The output of a servo motor: a socket that turns a machine's splined shaft. Distances are from the front face of the motor's shaft, on which this piece seats.

- Motor shaft: socket 56 H7, 45 deep; eight M6 threads on a 70 circle
- Machine's shaft: involute spline 40 x 14 x 2.5 (JIS D 2001), sliding in grease, engaged from 5 to 43 behind the seat; plain and up to 41 across ahead of that
- Oil seal, 95 inside, from 5.8 to 18.8 ahead of the seat, running on this piece
- Machine's mounting face 31.8 ahead; stay behind it
- 200 N m peak, reversing, 2000 rpm
- It must come off and go on from the front with the seal in place
- 400 a year

Sliding teeth and a seal lip both want a hard surface over a tough core, so the hub is 16MnCr5, turned, broached soft, case-hardened and ground. It is open at both ends to let the broach through.

With 14 teeth sharing 200 N m at 17.5 mm radius, each takes about 820 N over 38 x 2 mm, or 11 MPa. The thinnest section is the relief behind the flange, 52.5 mm outside and 42 inside, at 12 MPa in torsion.

The flange is 21 mm thick and 95 across. Both its edges taper to 90.5 over 4 mm, so the seal's lip rides up without being cut. Eight class 12.9 M6 screws at 14 kN each hold about 390 N m by friction at 0.1. Two tapped holes between them push the hub off its seat. A 42 mm mouth and a cone guide the machine's shaft into the teeth.

As drawn, the mouth is too short. It ends 3 behind the seat and the cone is down to 41 at 3.3, so a shaft that is 41 across up to 5 strikes the cone 1.7 mm early. The mouth must run to 5 behind the seat (MOUTH_L = 26). The cone then takes the first 2 mm of the engaged length, and 820 N over the 36 x 2 mm of full tooth that remain is still 11 MPa.

The part in build123d (millimetres):

```python
"""Spline hub. z runs to the rear from the flange's front face; the seat on the motor's shaft is at z = 21."""

from math import acos, cos, degrees, pi, radians, sin, tan
from build123d import *

CLEAR = {3: 3.4, 4: 4.5, 5: 5.5, 6: 6.6, 10: 11.0}
CBORE = {5: 9.5, 6: 11.0, 10: 17.5}
LEAD_IN = 1.0
EDGE = 0.5
SEAL_ID = 95
SOCKET_D = 56
HUB_T, HUB_STEP, HUB_NOSE_D, HUB_NOSE_L = 21, 1.2, 90.5, 4  # both edges taper as ISO 6194-1 asks, so that the hub passes the seal's lip either way
HUB_PCD, HUB_SCREWS, HUB_ANGLE, HUB_SINK = 70, 8, 11.5, 7.5
JACK_ANGLE, JACK_SPOT_D, JACK_SPOT = HUB_ANGLE + 112.5, 7, 2
MOUTH_D, MOUTH_FLARE_D, MOUTH_FLARE_L, MOUTH_L = 42, 47, 4, 24
SPLINE_TEETH, SPLINE_MODULE, SPLINE_SHIFT, SPLINE_ANGLE, SPLINE_MAJOR, SPLINE_MINOR = 14, 2.5, 0.8, 20, 40, 35
HUB_L, HUB_PLAY, SPLINE_LEAD_IN, SPLINE_ROOT = 64, 0.02, 2, 0.6
SPLINE_PLAY = 0.05  # on the space's width, +-0.03 as hardened: 30.22 to 30.38 between flatted 5 mm pins, and within 0.05 of the spigot's axis
HUB_RELIEF_D, HUB_RELIEF_W, HUB_SINK_R = 52.5, 3, 0.5  # relief and counterbores are round-bottomed, for the quench


def polar(r, angle):
    return r * cos(radians(angle)), r * sin(radians(angle))


def circle_of(pcd, count, start=0):
    return [polar(pcd / 2, start + k * 360 / count) for k in range(count)]


HUB_HOLES = circle_of(HUB_PCD, HUB_SCREWS, HUB_ANGLE)
JACK_HOLES = circle_of(HUB_PCD, 2, JACK_ANGLE)


def half_section(points):
    """A sketch to revolve about z, from (radius, z) corners."""
    with BuildSketch(Plane.XZ) as section:
        Polygon(*points, align=None)
    return section.sketch


def turned(outside, inside=None):
    """The half section between two profiles that run from front to rear; solid if there is no inner one."""
    return half_section([*outside, *reversed(inside or [(0, outside[0][1]), (0, outside[-1][1])])])


def on_face(z, way, points):
    """Places for holes at (x, y) on a face at z that looks along way (+1 or -1)."""
    return [Location((x, y, z), (0 if way > 0 else 180, 0, 0)) for x, y in points]


def spline_outline(play=SPLINE_PLAY, minor=SPLINE_MINOR / 2):
    """The splined hole: involute flanks between the minor and the major diameter."""
    alpha = radians(SPLINE_ANGLE)
    pitch_r = SPLINE_MODULE * SPLINE_TEETH / 2
    base_r = pitch_r * cos(alpha)
    involute = lambda a: tan(a) - a
    space = SPLINE_MODULE * (pi / 2 + 2 * SPLINE_SHIFT * tan(alpha)) + play
    half = lambda r: degrees(space / 2 / pitch_r + involute(alpha) - involute(acos(base_r / r)))
    major = SPLINE_MAJOR / 2
    radii = (minor, (minor + major) / 2, major)
    with BuildSketch() as gap:
        with BuildLine():
            for side in (-1, 1):
                ThreePointArc(*[polar(r, side * half(r)) for r in radii])
            ThreePointArc(polar(major, -half(major)), (major, 0), polar(major, half(major)))
            Polyline(polar(minor, -half(minor)), (minor - 2, 0), polar(minor, half(minor)))
        make_face()
        fillet(gap.vertices().group_by(Axis.X)[-1], SPLINE_ROOT)
    with BuildSketch() as hole:
        Circle(minor)
        with PolarLocations(0, SPLINE_TEETH):
            add(gap.sketch)
    return hole.sketch


HUB_SPIGOT_D = SOCKET_D - HUB_PLAY
HUB_OUTSIDE = [(HUB_NOSE_D / 2, 0), (SEAL_ID / 2, HUB_NOSE_L), (SEAL_ID / 2, HUB_T - HUB_NOSE_L), (HUB_NOSE_D / 2, HUB_T),
               (HUB_SPIGOT_D / 2, HUB_T), (HUB_SPIGOT_D / 2, HUB_L - LEAD_IN), (HUB_SPIGOT_D / 2 - LEAD_IN, HUB_L)]
HUB_INSIDE = [(HUB_PCD / 2, 0), (HUB_PCD / 2, HUB_STEP), (MOUTH_FLARE_D / 2, HUB_STEP), (MOUTH_D / 2, HUB_STEP + MOUTH_FLARE_L), (MOUTH_D / 2, MOUTH_L),
              (SPLINE_MINOR / 2, MOUTH_L + SPLINE_LEAD_IN), (SPLINE_MINOR / 2, HUB_L)]

with BuildPart() as hub:
    revolve(turned(HUB_OUTSIDE, HUB_INSIDE), Axis.Z)
    with BuildSketch(Plane.XZ):
        with Locations((HUB_RELIEF_D / 2 + HUB_RELIEF_W, HUB_T + HUB_RELIEF_W / 2)):
            SlotOverall(2 * HUB_RELIEF_W, HUB_RELIEF_W)
    revolve(axis=Axis.Z, mode=Mode.SUBTRACT)
    extrude(spline_outline(), HUB_L, mode=Mode.SUBTRACT)
    with Locations(*on_face(0, -1, HUB_HOLES)):
        CounterBoreHole(CLEAR[6] / 2, CBORE[6] / 2, HUB_SINK)
    floors = hub.edges().filter_by(GeomType.CIRCLE).filter_by_position(Axis.Z, HUB_SINK - EDGE, HUB_SINK + EDGE)
    fillet(floors.filter_by(lambda e: e.radius > CBORE[6] / 2 - EDGE), HUB_SINK_R)
    with Locations(*on_face(0, -1, JACK_HOLES)):
        CounterBoreHole(6 / 2, JACK_SPOT_D / 2, JACK_SPOT)

result = hub.part
```
